The kart's dummy steering wheel is made as two halves glued face to face, and this is the half away from the driver. 200 a year.

Measure from the fixing screw's axis on the joint face. The driver's half has a rim 2 mm wide on a 9.2 mm centre-line radius, centred 0.4 mm above the screw and cut flat 7 mm below the rim's centre. Three spokes join it to the middle, which has a 1.8 mm hole. Your outline must match it.

The column's collar, 4.8 mm in diameter, ends 1.3 mm behind the joint face, and an M1.6 screw clamps both halves to it. The wheel is the kart's highest point, so it takes the 0.54 N weight when the kart rolls over.

A round rim has no flat to print on, which is why splitting it pays: this half lies on its glue face and the half-round rim rises from the bed without support. It is PLA in 0.1 mm layers, because the rim is only 1 mm high here.

The spokes are 0.5 mm thick and follow the other half's, so the glued pair is 1 mm. A rib 1 mm wide behind the lower spoke brings that one to 1.05 mm in this half alone.

In the middle a 4.4 mm hub rises 1.3 mm, just enough to meet the collar, and stays inside its 4.8 mm edge. The screw then clamps through solid plastic and doesn't bend the spokes. Its hole is 1.8 mm, so the thread bites only in the column.

CAD program (build123d, mm):

```python
"""Steering wheel back. The far half of the steering wheel, with the hub."""

import math
from build123d import *

CLEAR_D = 1.8
WHEEL_R, WHEEL_FLAT, WHEEL_TUBE = 9.2, 7, 2
WHEEL_RISE = 0.4                    # of the rim's centre above the screw
SPOKE_T, WHEEL_HUB_D, WHEEL_HUB_L = 0.5, 4.4, 1.8
X = Vector(1, 0, 0)
Y = Vector(0, 1, 0)
ON_BASE = (Align.CENTER, Align.CENTER, Align.MIN)
SIDES = (1, -1)                     # left, right


def mirrored(half):
    """A run of points on the left, continued back along the right."""
    return [*half, *((-x, y) for x, y in reversed(half))]


def panel(xs, ys, radius=0, mode=Mode.ADD):
    """A rectangle between two x and two y, in the current sketch."""
    size = abs(xs[1] - xs[0]), abs(ys[1] - ys[0])
    with BuildSketch(mode=Mode.PRIVATE) as sketch:
        with Locations((sum(xs) / 2, sum(ys) / 2)):
            RectangleRounded(*size, radius) if radius else Rectangle(*size)
    add(sketch.sketch, mode=mode)


def steering_wheel_half():
    """Half the rim's tube and half the three spokes, on the face where the two halves are glued."""
    chord = math.sqrt(WHEEL_R ** 2 - WHEEL_FLAT ** 2)
    with BuildSketch(mode=Mode.PRIVATE) as middle:
        with Locations((0, WHEEL_RISE)):
            Circle(WHEEL_R)
        panel((-2 * chord, 2 * chord), (WHEEL_RISE - WHEEL_FLAT, -2 * WHEEL_R), mode=Mode.SUBTRACT)
        fillet([v for v in middle.vertices() if v.Y < -1], 2.5)
    path = middle.sketch.wire()
    with BuildPart() as half:
        with BuildSketch(Plane((0, WHEEL_RISE - WHEEL_FLAT, 0), x_dir=Y, z_dir=X)):
            Circle(WHEEL_TUBE / 2)
            split(bisect_by=Plane.XZ, keep=Keep.BOTTOM)
        sweep(path=path)
        with BuildSketch():
            add(middle.sketch)
            with BuildLine(mode=Mode.PRIVATE) as upper:
                Spline(*mirrored([(2.6, 2.4), (5, 1), (6.8, 0.6), (8.2, 2), (7.6, 5), (4, 8.4)]), periodic=True)
            add(Face(upper.wire()), mode=Mode.SUBTRACT)
            for s in SIDES:
                with BuildLine(mode=Mode.PRIVATE) as lower:
                    Spline(*((s * x, y) for x, y in ((1.2, -4), (1.9, -1.5), (4, -0.8), (6.8, -1.5), (7.7, -2.8), (5.6, -5.8), (2.2, -6))), periodic=True)
                add(Face(lower.wire()), mode=Mode.SUBTRACT)
            Circle(CLEAR_D / 2, mode=Mode.SUBTRACT)
        extrude(amount=SPOKE_T)
    return half.part


half = steering_wheel_half()
with BuildPart() as back:
    add(half)
    with BuildSketch():             # a rib behind the lower spoke
        panel((-SPOKE_T, SPOKE_T), (WHEEL_RISE - WHEEL_FLAT + 0.1, 0))
    extrude(amount=WHEEL_TUBE / 2 + 0.05)
    Cylinder(WHEEL_HUB_D / 2, WHEEL_HUB_L - SPOKE_T, align=ON_BASE)
    Cylinder(CLEAR_D / 2, WHEEL_HUB_L, align=ON_BASE, mode=Mode.SUBTRACT)

result = back.part
```
